- Covers the pitch joint of a classroom robot's wrist, so that fingers and leads stay away from its horn and screws.
- Datum: pitch axis along y, middle of the wrist at y = 0; x forward, z up. The hood moves with the hand.
- Cheek to be covered: from y = −23.7 to −17.5, 13 mm radius about the axis, running forward into a plate whose top is at z = 5. Its top edge stays at z = 13 as far as x = 20, then slopes down to the plate at x = 30.
- Wrist block: turns inside the hand, its face at y = −14.
- Gears in front: tips reach back to x = 32, tops at z = 10.8. The gripper's cover begins at x = 36.5.
- Fixing: two 2.2 mm tapping screws from below at (25, −12.5) and (25, 3.5), each projecting 6.5 mm above the plate.
- The joint's centre screw must be reachable along the pitch axis.
- It carries no working load, only knocks. Keep it light: it rides near the hand.
- 100 a year, indoors.

With no load to carry, this is a PLA shell printed with light infill, top on the bed. Its hollow then opens upward.

It drops over the cheek from above like a saddle, with 0.3 mm of clearance, and bridges the root of the plate. The bridge is 10 mm high, so the 7.2 mm pilot holes for the two screws stay blind.

The inner edge stops at y = −15, which leaves 1 mm to the turning wrist block. On the outside, flat facets run out to y = −31.

The front ends at x = 36, 0.5 mm from the gripper's cover. The gears reach back under it, so the last 4.5 mm is only a lip with its underside at z = 11, 0.2 mm above them.

A 7 mm hole on the pitch axis lets a screwdriver reach the centre screw with the hood on. The bridge also has a slot of 12 × 7 mm.

The part in FreeCAD (millimetres):

```python
"""Wrist hood. A faceted saddle that drops over the cheek and bridges the root of the plate."""

import FreeCAD as App
import Part
from FreeCAD import Vector

FIT = 0.3  # between printed faces that pass
SLIP = 0.2  # between greased faces that bear on each other
LEAD_IN = 0.5
SMALL_PILOT = 1.6
SMALL_PILOT_DEPTH = 7.2
HORN_SINK = 0.8  # depth of the pitch horn's pocket in the cheek
PITCH_HORN = 18.3  # face of the pitch horn, from the middle of the wrist
PLATE_TOP = 5
PLATE_T = 9
PLATE_FROM = 20
CHEEK_R, CHEEK_T, CHEEK_HEEL, CHEEK_TOE = 13, 5.4, 16, 30
GEAR_X = 47
MODULE = 1.5
TEETH = 18
GEAR_T = 5.6
HUB_R = 10.5
CRANK_Z = PLATE_TOP + SLIP
COVER_Z = CRANK_Z + GEAR_T + SLIP
HOOD_H, HOOD_REAR, HOOD_CORNER, HOOD_HOLE = 15, -16, 6, 7
HOOD_SIDE, HOOD_RIDGE, HOOD_INNER, HOOD_FAR = -31, -25.5, -15, 8
HOOD_FACE = (13, 7, -12.5)  # the flat side: half its length, its top, its bottom
HOOD_SLOT, HOOD_SLOT_AT = (12, 7), (27, -4.5)
HOOD_SCREWS = [(25, -12.5), (25, 3.5)]


def upright(points, y):
    """Closed outline through (x, z) points, standing at y."""
    return Part.makePolygon([Vector(x, y, z) for x, z in points + points[:1]])


def cheek_outline(play, y):
    radius = CHEEK_R + play
    arc = Part.Arc(Vector(0, y, radius), Vector(-radius, y, 0), Vector(0, y, -radius))
    points = [(0, -radius), (CHEEK_HEEL, -radius), (CHEEK_TOE, PLATE_TOP - PLATE_T), (CHEEK_TOE, PLATE_TOP + play),
              (PLATE_FROM + play, radius), (0, radius)]
    line = Part.makePolygon([Vector(x, y, z) for x, z in points])
    return Part.Face(Part.Wire([arc.toShape()] + line.Edges))


cheek = -PITCH_HORN - CHEEK_T - FIT
teeth = GEAR_X - MODULE * (TEETH + 2) / 2 - LEAD_IN
front = GEAR_X - HUB_R - LEAD_IN
half, top, bottom = HOOD_FACE
rim = [(HOOD_REAR, HOOD_CORNER - HOOD_H), (HOOD_REAR + HOOD_CORNER, -HOOD_H), (CHEEK_HEEL, -HOOD_H), (teeth, HOOD_CORNER - HOOD_H),
       (teeth, HOOD_H), (HOOD_REAR + HOOD_CORNER, HOOD_H), (HOOD_REAR, HOOD_H - HOOD_CORNER)]
rise = 4 * HOOD_CORNER / (teeth - CHEEK_HEEL)  # keeps the lower front facet flat
face = [(-half, bottom + 4), (4 - half, bottom), (half - 4, bottom), (half, bottom + rise), (half, top), (2 - half, top), (-half, top - 2)]

hood = Part.makeLoft([upright(rim, HOOD_RIDGE), upright(face, HOOD_SIDE)], True, True)
wall = Part.Face(upright(rim, HOOD_RIDGE)).extrude(Vector(0, HOOD_INNER - HOOD_RIDGE, 0))
hood = hood.fuse(wall).removeSplitter()

bridge = [(PLATE_FROM - 1, cheek), (front, cheek), (front, HOOD_FAR - 4), (front - 4, HOOD_FAR), (PLATE_FROM - 1, HOOD_FAR)]
bridge = Part.Face(Part.makePolygon([Vector(x, y, PLATE_TOP) for x, y in bridge + bridge[:1]]))
hood = hood.fuse(bridge.extrude(Vector(0, 0, HOOD_H - PLATE_TOP))).removeSplitter()

# open below, for plate and horn
opening = [(-CHEEK_R - FIT, -HOOD_H), (front, -HOOD_H), (front, PLATE_TOP), (PLATE_FROM - 1, PLATE_TOP), (PLATE_FROM - 1, CHEEK_R + FIT),
           (-CHEEK_R / 2, CHEEK_R + FIT), (-CHEEK_R - FIT, CHEEK_R / 2)]
hood = hood.cut(Part.Face(upright(opening, cheek)).extrude(Vector(0, HOOD_INNER - cheek, 0)))
hood = hood.cut(cheek_outline(FIT, cheek).extrude(Vector(0, CHEEK_T + HORN_SINK + 2 * FIT, 0)))

# the gears pass under its lip
hood = hood.cut(Part.makeBox(HUB_R, -2 * HOOD_RIDGE, COVER_Z - PLATE_TOP, Vector(teeth, HOOD_RIDGE, PLATE_TOP)))

slot_x, slot_y = HOOD_SLOT_AT
length, width = HOOD_SLOT
hood = hood.cut(Part.makeBox(length, width, HOOD_H, Vector(slot_x - length / 2, slot_y - width / 2, PLATE_TOP)))

# reaches the pitch horn's centre screw
hood = hood.cut(Part.makeCylinder(HOOD_HOLE / 2, -HOOD_SIDE, Vector(0, 0, 0), Vector(0, -1, 0)))

for x, y in HOOD_SCREWS:
    hood = hood.cut(Part.makeCylinder(SMALL_PILOT / 2, SMALL_PILOT_DEPTH, Vector(x, y, PLATE_TOP)))

result = hood.removeSplitter()
Part.show(result)
```
